Closing the four arm pivots of a small folding quadcopter and carrying its video module is the deck's job. From the craft's centre at floor level, posts stand at (±16.3, ±17.9), 2.9 mm thick at z = 20.45 and ending in a cone 0.75 mm high and 2.2 mm across, with pilots for 1.4 mm screws; the arm hub on each reaches z = 20.4 and has a cam of 3.3 mm radius from z = 16.6 to 17.5, notched opposite the arm and 96 to 117° either way, where the deck must hold the arm against about 40 mN m, open (24° off the cross axis) and folded. The shell's knuckles, 8.6 mm wide and rounded about the posts, end at z = 19.5, and the deck must close them from there up and leave the arms room to swing. The module, 13 × 19 × 0.6 mm with chips 0.9 mm high, lies level at the centre above z = 21, canopy hooks 2 mm long catch inner edges at (±5.9, ±13), a foot landing brings 75 N mm to a pivot, and 200,000 decks are needed a year.

The detent decides the material. Acetal springs well, so four tongues can be moulded with the deck and no separate springs are needed.

Each tongue hangs beside its hub, 0.9 mm thick, with a flat nose between 55° ramps. It is set to press lightly in the notch and to bend about 0.45 mm on the cam. At an estimated 9 N/mm that is 4 N. It widens from 1.6 mm to 4.6 mm at the root to spread the strain, and its pointed end finds its way past the cam during assembly. Relaxation of the acetal has to be tested.

Hollow lugs, 0.8 mm thick, cover the pivots. A 4 mm boss in each seats on the post's cone, so the screw does not clamp the arm. The plate is open under the module except for a 0.6 mm ledge. Two fences locate the module's ends, and two 3 mm claws with 0.35 mm barbs hold its sides.

The part in build123d (millimetres):

```python
"""Deck."""

from functools import cache
from math import cos, radians, sin, tan
from build123d import *

WALL = 1.0
PLAY = 0.1
ROTOR_X = 30
ROTOR_Y = 24
ARM, ARM_ANGLE = 15, 24
HINGE_X = ROTOR_X - ARM * cos(radians(ARM_ANGLE))
HINGE_Y = ROTOR_Y - ARM * sin(radians(ARM_ANGLE))
CORNERS = {"front left": (1, -1), "front right": (-1, -1), "rear left": (1, 1), "rear right": (-1, 1)}
SEAM_Z = 19.5
WAIST = 11.5
HOOK_X = 5.9
HOOK_Y = 13
HOOK = (1.4, 2)
LUG_R = 4.3
LUG_TOP = 23.3
LUG_LENGTH = 18
LUG_END_X = 7.4
LUG_TOP_R = 2.5
PIER = 6.2
CHAMBER_R = 3.4
POST_D, POST_TAPER, POST_BOSS_D = 3, 0.05, 4
SPIGOT_D, SPIGOT_H = 2.2, 0.75  # a cone on each post leads the deck in and centres it
SCREW_D = 1.4
SCREW_HEAD = (2.7, 1.16)
SCREW_SEAT_Z = 22
TONGUE_R, TONGUE_T, TONGUE_NOSE, TONGUE_BLEND = 2.8, 0.9, 0.8, 0.6
TONGUE_ROOT = (2.6, 0.5, 4.6)  # face, depth of its ramps and width: it widens to its root, to spread the strain
TONGUE_LEAD, TONGUE_POCKET = 0.5, (2.2, 2.2, 0.55)  # its pointed end finds its way past the cam
DETENT = 0.3
RAMP = 55
DECK_T, CARRIER, CARRIER_LEDGE = 0.8, (15.8, 21), 0.6
CLAW_W, CLAW_BARB, FENCE = 3, 0.35, (4, 0.6)  # they hold the video module
ARM_LOW = 16.6
ARM_TOP = 20.4
ARM_W = 4
CAM_H = 0.9
END_PLAY = 0.05
DECK_Z = ARM_TOP + END_PLAY
MODULE = (13, 19, 0.6)
CHIP_H = 0.9
MODULE_Z = DECK_Z + DECK_T
UP = (Align.CENTER, Align.CENTER, Align.MIN)
DOWN = (Align.CENTER, Align.CENTER, Align.MAX)


def level(z):
    return Plane.XY.offset(z)


def hinge(corner):
    """The frame of an open arm: origin under its pivot, x along the arm."""
    sx, sy = CORNERS[corner]
    return Location((sx * HINGE_X, sy * HINGE_Y, 0), (0, 0, 90 - sx * (90 - sy * ARM_ANGLE)))


def four(shape):
    """A feature of the front left corner, and its mirror images at the other three."""
    pair = [shape, shape.mirror(Plane.YZ)]
    return pair + [s.mirror(Plane.XZ) for s in pair]


def lug_plan(radius):
    with BuildSketch() as plan:
        with Locations((-LUG_LENGTH / 2, 0)):
            SlotCenterToCenter(LUG_LENGTH, 2 * radius)
    return plan.sketch


@cache
def upper_lug(grow, low, end_x):
    """The rounded top of the front left knuckle, from the height low up."""
    with BuildPart() as part:
        extrude(hinge("front left") * level(low).location * lug_plan(LUG_R + grow), LUG_TOP + grow - low)
        fillet(part.edges().group_by(Axis.Z)[-1], LUG_TOP_R + grow)
        split(bisect_by=Plane.YZ.offset(end_x))
    return part.part


@cache
def chamber():
    """The room that the front left arm swings in. Its outer side wall is the stop of the open arm."""
    reach, back, side = LUG_R + 2, 12, LUG_R - WALL
    with BuildPart() as part:
        with BuildSketch(level(ARM_LOW - END_PLAY)):
            Circle(CHAMBER_R)
            Polygon((-back, -side), (0, -side), (0, -ARM_W / 2), (reach, -ARM_W / 2), (reach, reach),
                    (-PIER, reach), (-PIER, side), (-back, side), align=None)
        extrude(amount=DECK_Z - ARM_LOW + END_PLAY)
        with Locations((PLAY - TONGUE_R - TONGUE_POCKET[0] / 2, 0, ARM_LOW - END_PLAY)):
            Box(*TONGUE_POCKET, align=DOWN)
    return hinge("front left") * part.part


def post_r(z):
    return POST_D / 2 - POST_TAPER * (z - ARM_LOW) / (DECK_Z - ARM_LOW)


def tongue_plan(radius, face=TONGUE_NOSE, flank=2 * DETENT, width=None, thickness=TONGUE_T):
    """A section of the detent tongue: a flat face between two ramps."""
    half = width / 2 if width else face / 2 + flank / tan(radians(RAMP))
    side = [(-radius, face / 2), (-radius - flank, half), (-radius - thickness, half)]
    with BuildSketch() as plan:
        Polygon(*side, *[(x, -y) for x, y in side[::-1]], align=None)
    return plan.sketch


def tongue_root(grow=0):
    face, flank, width = TONGUE_ROOT
    return tongue_plan(TONGUE_R - 0.02 - grow, face + grow, flank + grow / 2, width + 2 * grow, TONGUE_T + 0.04 + 2 * grow)


roof, seat = LUG_TOP - DECK_T, MODULE[0] / 2 + PLAY / 2
pivot = hinge("front left")
hollow = upper_lug(-DECK_T, SEAM_Z, LUG_END_X + DECK_T)
skirt = upper_lug(0, SEAM_Z, LUG_END_X).split(Plane.YZ.offset(WAIST - 1.5)).split(level(DECK_Z), Keep.BOTTOM) - chamber()
sections = {ARM_LOW - TONGUE_LEAD: tongue_plan(TONGUE_R + TONGUE_LEAD, flank=PLAY, thickness=TONGUE_T - TONGUE_LEAD),
            **{z: tongue_plan(TONGUE_R) for z in (ARM_LOW, ARM_LOW + CAM_H + PLAY)},
            **{roof - TONGUE_BLEND * (1 - sin(radians(a))): tongue_root(TONGUE_BLEND * (1 - cos(radians(a)))) for a in (0, 25, 50)},
            roof + PLAY: tongue_root(TONGUE_BLEND)}
with BuildPart() as quarter:
    add([upper_lug(0, DECK_Z, LUG_END_X), skirt])
    with BuildSketch(level(DECK_Z)):
        Polygon((0, 0), (0, -CARRIER[1] / 2), (HOOK_X, -CARRIER[1] / 2), (HOOK_X, -HOOK_Y - HOOK[1]),
                (CARRIER[0] / 2, -HOOK_Y - HOOK[1]), (CARRIER[0] / 2, 0), align=None)
        RectangleRounded(MODULE[0] - 2 * CARRIER_LEDGE, MODULE[1] - 2 * CARRIER_LEDGE, 1, mode=Mode.SUBTRACT)
        Rectangle(2 * seat, CLAW_W + 2 * PLAY, mode=Mode.SUBTRACT)
    extrude(amount=DECK_T)
    add(hollow, mode=Mode.SUBTRACT)
    loft([pivot * Pos(0, 0, z) * Face(plan.wire()) for z, plan in sections.items()], ruled=True)
    with Locations(pivot):
        with Locations((0, 0, DECK_Z)):
            Cylinder(POST_BOSS_D / 2, roof - DECK_Z, align=UP)
            Cone(post_r(DECK_Z) + 0.01, SPIGOT_D / 2 + 0.01, SPIGOT_H, align=UP, mode=Mode.SUBTRACT)
        with Locations((0, 0, LUG_TOP)):
            CounterBoreHole(SCREW_D / 2 + PLAY / 2, SCREW_HEAD[0] / 2 + PLAY, LUG_TOP - SCREW_SEAT_Z, LUG_TOP - DECK_Z)
    # the video module lies between two fences, and under two claws whose rails spring aside
    with Locations((0, -MODULE[1] / 2 - PLAY, MODULE_Z)):
        Box(FENCE[0] / 2, DECK_T, FENCE[1], align=(Align.MIN, Align.MAX, Align.MIN))
    with BuildSketch(Plane.XZ):
        with Locations((seat, MODULE_Z)):
            catch, top = MODULE[2] + PLAY / 2, MODULE[2] + CHIP_H
            Polygon((0, 0), (DECK_T, 0), (DECK_T, top), (PLAY, top), (-CLAW_BARB, catch + PLAY), (-CLAW_BARB, catch), (0, catch), align=None)
    extrude(amount=CLAW_W / 2)
with BuildPart() as part:
    add(four(quarter.part))

result = part.part
```
